- Closes each end of the touch-sensitive edge on an indoor carrier robot, and is glued to the edge's rail and nose. It must fold when touched, so that the edge still switches near its end.
- Datum: the back and the end of the edge's mounting rail. The rail is 38 mm high and 11 deep. Its back 5 mm are solid, and in front of them it is open over the middle 26 mm of its height.
- A rubber nose on the rail reaches 26.5 mm out, with front corners of 11 mm radius. It ends 10 mm short of the rail's end.
- A switch strip lies 19.2 to 23.2 mm out, backed by an arch inside the nose, and ends 2 mm short.
- The beam behind the rail stops 30 mm before the rail's end. From there on, a frame post stands 2 mm behind the rail.
- Owners may want to lead a thin cable out through the end.
- Dry halls, frequent knocks.
- 200 a year.

The cap has to fold with the nose that it covers, so it is a thin boot in EPDM. 200 a year carry one simple two-part mould. The inside is the edge's own outline, 38 by 26.5 mm with 11 mm corners, and runs straight for 30 mm, so the core pulls out along it. That depth takes the cap up to the end of the beam and no further.

The walls are 1.5 mm. At the back this leaves 0.5 mm to the post. The end wall is 2 mm thick and its outer edge is rounded to 2 mm. Four round knock-outs for leads, 4 to 6 mm across, are sunk 0.8 mm into it and leave 1.2 mm to cut through. The 5 and 6 mm ones open in front of the rail's solid back; the two 4 mm ones are half or more covered by it, and so are of little use.

The weak place is the last 10 mm, where no nose lies under the cap. There it must give 3.3 mm before it meets the strip. The strip's last 8 mm have nothing behind them, so a touch there alone can bend them away without switching. With the end wall, 12 mm at each end of the edge count as dead, and the robot's manual must say so.

The model, in CadQuery:

```python
"""Edge cap. A soft boot over the ends of rail, rubber and strip; it folds with the nose, so the edge switches under it too, as far as the nose reaches.
x lies along the rail's height, from its middle; y runs out from the rail's back; z runs from the cap's open mouth, and the rail ends at z = 30."""

import cadquery as cq

EDGE_H = 38
EDGE_D = 26.5
EDGE_R = 11
CAP_L, CAP_WALL, CAP_END = 32, 1.5, 2
CAP_KNOCKOUTS, CAP_KNOCKOUT = [(6, -6, 11), (4, 5, 4), (4, 13, 5), (5, 11, 11)], 0.8  # lead knock-outs in the end face: diameter, x, y; depth


def nose(length, back, inset=0):
    """The rounded front of the safety edge, from y = back."""
    return (
        cq.Workplane("XY", origin=(0, back, 0))
        .box(EDGE_H - 2 * inset, EDGE_D - inset - back, length, centered=(True, False, False))
        .edges("|Z and >Y")
        .fillet(EDGE_R - inset)
    )


result = (
    nose(CAP_L, -CAP_WALL, -CAP_WALL)
    .faces(">Z")
    .edges()
    .fillet(CAP_END)
    .cut(nose(CAP_L - CAP_END, 0))
)
for d, x, y in CAP_KNOCKOUTS:
    result = result.cut(
        cq.Workplane("XY", origin=(x, y, CAP_L - CAP_KNOCKOUT)).circle(d / 2).extrude(CAP_KNOCKOUT)
    )
```
